The cradle of our book scanner shifts sideways, and with a large book its outer edge travels past the cabinet's side panel. Please design the bulge that gives it room.

Datum: the lower edge of the panel's opening, on the outer face. The panel is 3 mm aluminium; the opening is 555.4 mm long and 300.4 mm high.

- At 200 mm above the datum, leave at least 20 mm free beyond the panel's inner face.
- Stand out no more than 65 mm. Inside, up to 15 mm behind the panel is free round the opening's edge.
- Close the opening so that no finger fits through, and join the panel permanently; both are painted together.
- A trim strip goes on the outer face, near its top. It needs four 3.3 mm holes, 65 and 195 mm either side of the middle, and a 5.4 mm hole for a press-in nut at the middle. Measured up the face from its lower edge, these lie at 269.6 and 275.6 mm.

Quantity: 120 a year, left and right.

Room is needed only higher up, so the face leans out by 10.5° from the opening's lower edge. It stands 55 mm proud at the top and needs no floor. At 200 mm up, about 38 mm is free behind it, measured from the panel's inner face.

For 120 a year, 2 mm 5052 sheet, laser-cut and bent, needs no tool of its own and welds to the aluminium panel. The face and two cheeks form a U, 555 mm long, which drops into the opening with 0.2 mm a side. The cheeks run 12 mm in from the panel's outer face, past its full thickness, so there is an edge to weld against.

The top folds back level and then turns up by 13 mm just behind the panel, overlapping the opening's upper edge. It is 546 mm long, so it passes between the cheeks. Reliefs at the lower corners let the cheeks fold; they leave gaps of 6 x 11 mm, too small for a finger. The shape is symmetrical end to end, so one piece serves both sides.

CAD program (CadQuery, mm):

```python
"""Pocket."""

import math
import cadquery as cq

PANEL, SKIN = 3, 2  # thickness of the cabinet's panel, and of the pocket's own sheet
POCKET_Y, POCKET_Z, POCKET_LEAN, POCKET_IN = (102, 657), (232, 532), 10.5, 12
POCKET_LIP, POCKET_RELIEF = 13, (6, 11)  # the top turns up inside the wall; bend reliefs at the lower corners
POCKET_LENGTH, POCKET_HIGH = POCKET_Y[1] - POCKET_Y[0], POCKET_Z[1] - POCKET_Z[0]
POCKET_FACE = POCKET_HIGH / math.cos(math.radians(POCKET_LEAN))
STRIP_HIGH, RIVET_HOLE = 43, 3.3
STRIP_Z = POCKET_FACE - STRIP_HIGH / 2 - 2
CLINCH_D = 5.4

half = POCKET_LENGTH / 2
sin, cos = math.sin(math.radians(POCKET_LEAN)), math.cos(math.radians(POCKET_LEAN))
top = (POCKET_HIGH * sin / cos, POCKET_HIGH)

# the face and its two cheeks, drawn upright and then leaned
inside = (
    cq.Workplane("XY", origin=(-80, 0, 0))
    .box(80 - SKIN, POCKET_LENGTH - 2 * SKIN, POCKET_FACE - 6, centered=(False, True, False))
    .edges("|Z and >X")
    .fillet(SKIN)
)
reliefs = (
    cq.Workplane("XY")
    .rarray(1, POCKET_LENGTH, 1, 2)
    .rect(200, 2 * POCKET_RELIEF[0])
    .extrude(POCKET_RELIEF[1])
)
rivets = (
    cq.Workplane("YZ", origin=(0, 0, STRIP_Z - 12))
    .rarray(130, 1, 4, 1)
    .circle(RIVET_HOLE / 2)
    .extrude(-SKIN)
)
knob = cq.Workplane("YZ", origin=(0, 0, STRIP_Z - 6)).circle(CLINCH_D / 2).extrude(-SKIN)
face = (
    cq.Workplane("XY", origin=(-80, 0, 0))
    .box(80, POCKET_LENGTH, POCKET_FACE - 6, centered=(False, True, False))
    .edges("|Z and >X")
    .fillet(2 * SKIN)
    .cut(inside)
    .cut(reliefs)
    .cut(rivets)
    .cut(knob)
    .rotate((0, 0, 0), (0, 1, 0), POCKET_LEAN)
)

# the top, with its lip
start = ((POCKET_FACE - 20) * sin, (POCKET_FACE - 20) * cos)
under = (top[0] - SKIN * cos / (1 - sin), POCKET_HIGH - SKIN)
lip = -PANEL - 1.5
lid = (
    cq.Workplane("XZ")
    .polyline([
        start,
        top,
        (lip, POCKET_HIGH),
        (lip, POCKET_HIGH + POCKET_LIP),
        (lip - SKIN, POCKET_HIGH + POCKET_LIP),
        (lip - SKIN, POCKET_HIGH - SKIN),
        under,
        (start[0] - SKIN * cos, start[1] + SKIN * sin),
    ])
    .close()
    .extrude(half - 2 * SKIN - 0.5, both=True)
)
for (x, z), r in (
    (top, 2 * SKIN),
    (under, SKIN),
    ((lip, POCKET_HIGH), SKIN),
    ((lip - SKIN, POCKET_HIGH - SKIN), 2 * SKIN),
):
    lid = lid.edges(cq.selectors.NearestToPointSelector((x, 0, z))).fillet(r)

behind = cq.Workplane("XY", origin=(-100, 0, 0)).box(
    100 - POCKET_IN, POCKET_LENGTH + 2, 2 * POCKET_HIGH, centered=(False, True, False)
)
# the cheeks stand beside the top, and rise no higher than its upper face
above = (
    cq.Workplane("XY", origin=(top[0] / 2 - POCKET_IN, 0, POCKET_HIGH))
    .rarray(1, 2 * (half - 1), 1, 2)
    .rect(top[0], 2)
    .extrude(20)
)

result = face.union(lid).cut(behind).cut(above)
```
